A camera with its electronics case, about 2 kg together, looks slightly down at a robot's work site. This part carries them above the base plate.

- Datum: the plate's top, under the camera's front. Distances run back and up.
- Plate: four M6 screws from below, 15 mm to either side, at 5 and 65 mm back.
- Case: 50 mm wide and 210 mm long. Its underside rises 12° to the rear from an edge 49 mm back and 191 mm up. Four M4 threads in it, 26 mm apart across, lie 90 and 160 mm along from that edge.
- The camera hangs ahead of the case. Its underside runs from 7 mm back and 162 up to 53 mm back and 172 up, and must stay free.
- The picture must not shake, and the part must survive launch.
- Two a year.

The case lies well behind the plate's screws, so the stand is a post with a beam that reaches back under it. I mill both as one profile from 50 mm 6061 plate, lying on its side. That width equals the case's, and a single piece has no joint to work loose.

The post is 86 mm deep, which takes in both rows of M6 screws. A pocket from one side leaves a 4 mm web between 5 mm edges, so the post stays stiff for little mass. Its bottom 20 mm are solid, for threads 14 mm deep.

The beam is 14 mm thick and rises at 12° with the case; M4x20 screws pass it from below and enter the case by 6 mm. In front, the profile drops away under the camera, with about 6 mm below it and 4 mm behind its back.

The part in CadQuery (millimetres):

```python
"""Stand."""

from math import cos, radians, sin
import cadquery as cq

PITCH = {3: 0.5, 4: 0.7, 5: 0.8, 6: 1.0, 12: 1.5}
CLEARANCE = {3: 3.4, 4: 4.5, 5: 5.5, 6: 6.6}
TAP_DEPTH = {3: 6, 4: 10, 5: 10, 6: 14}  # of blind threads
PLATE = 10

SIDE_CAMERA_DEPTH = 40
SIDE_CAMERA_AT, SIDE_CAMERA_TILT = (490, -343, 240), 12
POD = (96, 50, 210)
STAND, STAND_WEB, STAND_BEAM, STAND_POST, STAND_SCREWS, POD_SCREWS, POD_SCREWS_AT = 50, 4, 14, (-8, 78), (30, 60), (26, 70), 85

COS, SIN = cos(radians(SIDE_CAMERA_TILT)), sin(radians(SIDE_CAMERA_TILT))


def at(along, down):
    """The y and z of a point along the pod from its front end, and down from its underside."""
    back, below = SIDE_CAMERA_DEPTH + along, POD[0] / 2 + down
    return back * COS + below * SIN, SIDE_CAMERA_AT[2] - PLATE + back * SIN - below * COS


def drill_depth(size):
    return TAP_DEPTH[size] + 3 * PITCH[size]


def stand_screws(diameter, depth):
    return (
        cq.Workplane("XY", origin=(0, sum(STAND_POST) / 2, 0))
        .rarray(*STAND_SCREWS, 2, 2)
        .circle(diameter / 2)
        .extrude(depth)
    )


# Seen from the side in its own frame: a post, and a beam that rises under the pod.
front, back = STAND_POST
chin = at(4, 28)
armpit = (back, at((back - at(0, STAND_BEAM)[0]) / COS, STAND_BEAM)[1])
side = [
    (front, 0),
    (back, 0),
    armpit,
    at(POD[2] - 36, STAND_BEAM),
    at(POD[2] - 36, 0),
    at(4, 0),
    chin,
    (front, chin[1] - 12),
]

stand = (
    cq.Workplane("YZ")
    .polyline(side)
    .close()
    .extrude(STAND / 2, both=True)
    .edges(cq.selectors.NearestToPointSelector((0, *armpit)))
    .fillet(8)
    .edges(cq.selectors.NearestToPointSelector((0, *chin)))
    .fillet(7)
)

stand_window = (
    cq.Workplane("YZ", origin=(-STAND / 2, (front + back) / 2, 80))
    .rect(back - front - 10, 120)
    .extrude(STAND - STAND_WEB)
    .edges("|X")
    .fillet(12)
)

# Blind threads with the run-out of their core holes.
threads = stand_screws(6, TAP_DEPTH[6])
cores = stand_screws(6 - PITCH[6], drill_depth(6))

pod_underside = cq.Plane(
    origin=(0, *at(POD[2] - POD_SCREWS_AT, 0)), xDir=(1, 0, 0), normal=(0, SIN, -COS)
)
pod_screws = (
    cq.Workplane(pod_underside)
    .rarray(*POD_SCREWS, 2, 2)
    .circle(CLEARANCE[4] / 2)
    .extrude(STAND_BEAM)
)

result = stand.cut(stand_window).cut(threads).cut(cores).cut(pod_screws)
```
